- Lifts a 33 g quadcopter with four rotors. This one turns clockwise seen from above, and two are used: 400,000 a year.
- Datum: the motor's front face, on the rotor axis. The shaft is 0.8 mm across and stands out 5.0 mm; a fixed ring takes up the first 1.2 mm.
- The motor gives 0.7 mN·m steadily. About 14 g of lift is wanted at 27,000 rpm.
- The swept circle may be 60 mm at most, the height above the datum 10 mm.
- When the aircraft is folded, a neighbour's blades lie parallel, with axes 10.8 mm apart. The body's back is then below the blades: 1.9 mm above the datum at radius 14, 2.6 at radius 21.
- It hits furniture. Owners change it by hand, without tools.

Blades that strike furniture should bend before they snap, so this is moulded in PA6.

The two blades span 45 mm. The widest chord is 8.35 mm, at radius 14, and reaches 4.75 mm behind the radial line. Two folded neighbours therefore keep at least 1.3 mm apart. The blades leave the hub 4 mm above the datum, and their low edges clear the folded body by about 0.4 mm.

The section is an aerofoil with 5 % camber, about 0.8 mm thick and 0.28 at the edges, at 19 mm pitch. The 14 g is an estimate to be tested. A blade weighs about 0.09 g with its centre near radius 13, so at 27,000 rpm it pulls with 9 N, about 4 MPa at the hub.

The bore is 0.75 mm on the 0.8 shaft, 3.5 mm deep with a lead-in. It holds by its press alone, and a 0.5 mm vent lets the air out.

The anticlockwise propeller has this one's mirrored shape and fits the same shaft, so unmarked the two would be easy to swap. On the wrong motor it pushes down, and the aircraft tips over at take-off. Each blade therefore bears a letter A on its top at radius 8, 2 mm high and raised 0.1 mm, where it outlasts a broken tip. A mirrored A still reads as A, so the other propeller's designer is asked for a B of the same size in the same place. An owner fits the letter that the broken one bears. The instruction sheet must show A at front left and rear right, for an owner who has taken off all four.

The part in FreeCAD (millimetres):

```python
"""Propeller A. The rotor's axis is z, and z = 0 is the ground under the aircraft's feet: the motor's front face lies at z = 24.9."""

import math

import FreeCAD as App
import Part
from FreeCAD import Vector

STOUT = 1.2
RING_TOP = 26.1
MOTOR_FACE = RING_TOP - STOUT
SHAFT_OUT = 5.0
HUB_BOTTOM, HUB_TOP, HUB_D, HUB_NECK_D, HUB_VENT = 26.4, 31.2, 4.1, 3.3, 0.5
HUB_BORE = 0.75  # the trade's push-on bore for a 0.8 mm shaft
PROP_R, PROP_PITCH, BLADE_Z, BLADE_CAMBER, ROOT_SLOPE = 22.5, 19, 28.9, 0.9, 0.5  # the camber is 5% of the widest chord
BLADE_T, BLADE_EDGE_T, ROOT_SWELL, TIP_THINNING = 0.78, 0.28, 0.3, 0.25  # as thin as PA6 fills
LETTER_AT, LETTER_RISE = 8, 0.1  # radius of the letter's middle, and its height over the blade's top
BLADE = [(1.0, 1.1, -1.1), (4, 2.0, -2.1), (8, 3.0, -3.6), (11, 3.45, -4.4), (14, 3.6, -4.75), (17, 3.4, -4.5), (19, 3.0, -3.95),
         (20.5, 2.4, -3.2), (21.5, 1.7, -2.4), (22.2, 0.8, -1.45), (PROP_R, 0.0, -0.6)]


def camber_z(r, v):
    """Height of the blade's middle surface at radius r, v ahead of the radial line: pitched, and arched across the chord."""
    slope = ROOT_SLOPE / (1 + (r * 2 * math.pi * ROOT_SLOPE / PROP_PITCH) ** 4) ** 0.25
    arch = v + 0.5 * r / PROP_R
    return BLADE_Z + slope * v - BLADE_CAMBER * (arch / 6) ** 2


def spline(points):
    curve = Part.BSplineCurve()
    curve.interpolate(points)
    return curve.toShape()


def blade(hand):
    """Lofted through cambered aerofoils, thickest at a third of the chord and thin at both edges."""
    fullness = ((0, 0), (0.1, 0.66), (0.35, 1), (0.7, 0.76), (1, 0))  # along the chord from the leading edge
    sections = []
    for r, lead, trail in BLADE:
        thick = BLADE_T + ROOT_SWELL * (1 - r / PROP_R) ** 3 - TIP_THINNING * (r / PROP_R) ** 12
        points = [(lead + (trail - lead) * along, (BLADE_EDGE_T + (thick - BLADE_EDGE_T) * full) / 2) for along, full in fullness]
        lower, upper = ([Vector(r, hand * v, camber_z(r, v) + side * half) for v, half in points] for side in (-1, 1))
        sections.append(Part.Wire([
            spline(lower),
            Part.makeLine(lower[-1], upper[-1]),
            spline(upper[::-1]),
            Part.makeLine(upper[0], lower[0]),
        ]))
    return Part.makeLoft(sections, True, False, False, 8)


def both_sides(shape):
    return [shape, shape.rotated(Vector(0, 0, 0), Vector(0, 0, 1), 180)]


def propeller(hand):
    """hand: 1 turns anticlockwise seen from above, -1 clockwise."""
    equator = HUB_TOP - HUB_D / 2
    top = Vector(0, 0, HUB_TOP)
    neck = Vector(HUB_NECK_D / 2, 0, equator - math.sqrt(HUB_D ** 2 - HUB_NECK_D ** 2) / 2)
    crown = Part.Arc(top, Vector(HUB_D / 2, 0, equator), neck).toShape()
    rim = Vector(HUB_NECK_D / 2 - 0.05, 0, HUB_BOTTOM)
    foot = Vector(0, 0, HUB_BOTTOM)
    profile = Part.Wire([crown, Part.makeLine(neck, rim), Part.makeLine(rim, foot), Part.makeLine(foot, top)])
    hub = Part.Face(profile).revolve(Vector(0, 0, 0), Vector(0, 0, 1), 360)

    prop = hub.multiFuse(both_sides(blade(hand)))
    prop = prop.cut(Part.makeCylinder(HUB_BORE / 2, MOTOR_FACE + SHAFT_OUT - HUB_BOTTOM, foot))
    prop = prop.cut(Part.makeCone(HUB_BORE / 2 + 0.2, HUB_BORE / 2, 0.3, foot))
    return prop.cut(Part.makeCylinder(HUB_VENT / 2, HUB_TOP + 1 - HUB_BOTTOM, foot))


def prism(points):
    corners = [Vector(LETTER_AT + x, y, HUB_BOTTOM) for x, y in points]
    return Part.Face(Part.makePolygon(corners + corners[:1])).extrude(Vector(0, 0, HUB_TOP - HUB_BOTTOM))


def letter():
    """An A for a clockwise blade's top, 2 mm high with its head outward; it follows the blade's surface."""
    wing = blade(-1)
    mark = prism([(-1, -0.9), (1, -0.2), (1, 0.2), (-1, 0.9), (-1, 0.5), (-0.5, 0.33), (-0.5, -0.33), (-1, -0.5)])
    mark = mark.cut(prism([(-0.15, -0.2), (0.43, 0), (-0.15, 0.2)]))
    return mark.common(wing.translated(Vector(0, 0, LETTER_RISE)))


def make_propeller_a():
    """The letter tells it from its mirror image, which fits the same shaft."""
    plain, mark = propeller(-1), letter()
    return plain.multiFuse(both_sides(mark))


result = make_propeller_a()
Part.show(result)
```
